- Purpose: join a padded thigh shell to the twin-tube column of a robotic leg.
- Datum: midway between the tubes, at the height of the shell's screws; x outward, y backward.
- Tubes: carbon fibre, 28 mm outside, upright at y ±34. They must not be drilled or squeezed.
- An M8 stud runs up the middle between them.
- Shell: its backing block is 40 mm wide, from y −40 to 0, and bears on a plane at x −46.5. Two M5 screws at y −32 and −8 reach 13 mm past that plane.
- Another clip on the tubes begins 11 mm below the datum.
- Load: up to 560 N fore and aft at the shell's centre, 137 mm inboard of the tubes and 31 mm below the datum.
- Dry indoor use; visible; four a year.

The tubes may be neither drilled nor squeezed, so the clamp is bonded to them. Its two bores are 28.1 mm, which leaves 0.05 mm of glue all round.

The load tries to turn the part about the column: 560 N × 0.137 m = 77 N·m. Spread over tubes 68 mm apart, that is 1.1 kN on each. One piece round both tubes takes this directly, with 5 mm of metal outside each bore. The load also sits 31 mm low, and so tips the part with 560 N × 0.031 m = 17 N·m. That is 0.26 kN along each tube, or 0.15 MPa in the glue, which is little.

I mill it from a block of 6061-T6, 20 mm high, which stays 1 mm clear of the clip below. A boss as wide as the backing block reaches inboard to the shell and runs into the body with 6.5 mm radii. Its M5 threads are 15 mm deep for the screws' 13.

A 22 mm hole in the middle lets the stud pass and removes metal that carries little. The part is painted black, with its two bores and its threads masked: the glue needs bare metal, and paint would fill its 0.05 mm gap.

The model, in build123d:

```python
"""Thigh clamp."""

from math import asin, atan2, cos, hypot, radians, sin
from build123d import *

LEAD = 0.5                                 # lead-in chamfer
BOND = 0.1
PITCH = {3: 0.5, 4: 0.7, 5: 0.8, 6: 1, 8: 1.25, 10: 1.5, 12: 1.75}
CORE = {3: 2.5, 4: 3.3, 5: 4.2, 6: 5, 8: 6.8, 12: 10.2}


def grid(us, vs):
    return [(u, v) for u in us for v in vs]


TUBE_Y = 34
OUTER_TUBE = (28, 25.1)
CAP_R = 19
CLAMP_WINDOW_D = 22
CLAMP_H = 20
CUFF_BACKING, CUFF_BACKING_HOLES = (40, 76, 8), grid((-12, 12), (31, -25))
THIGH_CUFF = dict(r=84, wall=4, high=106, arc=(-95, 58), facing=0, corner=40, turn=36, strap=76, rivets=(-28, 0, 28))
THIGH_CUFF_AT = (-137, -20, -267)
CUFF_LEAD = 5
TOP = (Align.CENTER, Align.CENTER, Align.MAX)


def across(axis, at, outward=1):
    """The plane square to an axis. Points on it are (y, z), (x, z) or (x, y); outward is the way that its face looks."""
    return {"x": Plane.YZ.offset(at), "y": Plane.XZ.offset(-at), "z": Plane.XY.offset(at)}[axis], outward * (-1 if axis == "y" else 1)


def holes(face, spots, d, depth, lead=0):
    """Holes from a face into the piece that is being built, with a lead-in."""
    plane, out = face
    with Locations(plane), Locations(*spots), Locations(Rot(90 - 90 * out, 0, 0)):
        Cylinder(d / 2, depth, align=TOP, mode=Mode.SUBTRACT)
        if lead:
            Cone(d / 2 - lead, d / 2 + lead, 2 * lead, align=TOP, mode=Mode.SUBTRACT)


def blind_threads(face, spots, m, depth):
    holes(face, spots, m, depth)
    holes(face, spots, CORE[m], depth + 3 * PITCH[m])


def outline(*circles):
    """The face inside a belt that runs counter-clockwise round circles (u, v, r); a negative r is a hollow curve."""
    tangents = []
    for (u0, v0, r0), (u1, v1, r1) in zip(circles, circles[1:] + circles[:1]):
        way = atan2(v1 - v0, u1 - u0) - asin((r1 - r0) / hypot(u1 - u0, v1 - v0))
        tangents.append((Vector(u0 + r0 * sin(way), v0 - r0 * cos(way)), Vector(u1 + r1 * sin(way), v1 - r1 * cos(way))))
    edges = []
    for (a, b), (c, _) in zip(tangents, tangents[1:] + tangents[:1]):
        edges.append(Edge.make_line(a, b))
        if (c - b).length > 1e-6:
            edges.append(Edge.make_tangent_arc(b, b - a, c))
    return Face(Wire(edges))


def blended(*faces, r):
    """Faces joined into one, with a cutter's radius in each sharp corner."""
    face = faces[0].fuse(*faces[1:]).clean().faces()[0] if faces[1:] else faces[0]
    sharp = []
    for corner in face.vertices():
        a, b = [e.tangent_at(0 if (e @ 0 - Vector(corner)).length < 1e-4 else 1) for e in face.edges() if min((e @ t - Vector(corner)).length for t in (0, 1)) < 1e-4]
        if a.cross(b).length > 0.02:
            sharp.append(corner)
    return face.fillet_2d(r, sharp) if sharp else face


def polygon(*points):
    return Face(Wire.make_polygon([Vector(*p) for p in points]))


def oblong(u0, u1, v0, v1, r=0):
    face = polygon((u0, v0), (u1, v0), (u1, v1), (u0, v1))
    return blended(face, r=r) if r else face


def slab(face, axis, low, high, mode=Mode.ADD):
    """Extrudes a face along an axis, from low to high."""
    extrude(across(axis, low)[0] * face.faces()[0], amount=high - low, dir={"x": (1, 0, 0), "y": (0, 1, 0), "z": (0, 0, 1)}[axis], mode=mode)


def reamed(axis, thickness, spots, d):
    """A fitting hole through a plate, led in from both faces."""
    for side in (1, -1):
        holes(across(axis, side * thickness / 2, side), spots, d, thickness, LEAD)


TUBES = grid((0,), (-TUBE_Y, TUBE_Y))


def twin(r):
    return outline(*((*centre, r) for centre in TUBES))


def cuff_flat(r, wall, corner, turn, **_):
    """How far the outer face of a shell's flat lies from its centre."""
    return wall + corner + (r - corner) * cos(radians(turn)) + CUFF_LEAD * sin(radians(turn))


face, y, half = THIGH_CUFF_AT[0] + cuff_flat(**THIGH_CUFF) + CUFF_BACKING[2], THIGH_CUFF_AT[1], CUFF_BACKING[0] / 2
with BuildPart() as clamp:
    slab(blended(twin(CAP_R), oblong(face, 0, y - half, y + half, 2), r=6.5), "z", -CLAMP_H / 2, CLAMP_H / 2)
    reamed("z", CLAMP_H, TUBES, OUTER_TUBE[0] + BOND)
    holes(across("z", CLAMP_H / 2), [(0, 0)], CLAMP_WINDOW_D, CLAMP_H)
    blind_threads(across("x", face, -1), [(y + u, 0) for u, _ in CUFF_BACKING_HOLES[::2]], 5, 15)

result = clamp.part
```
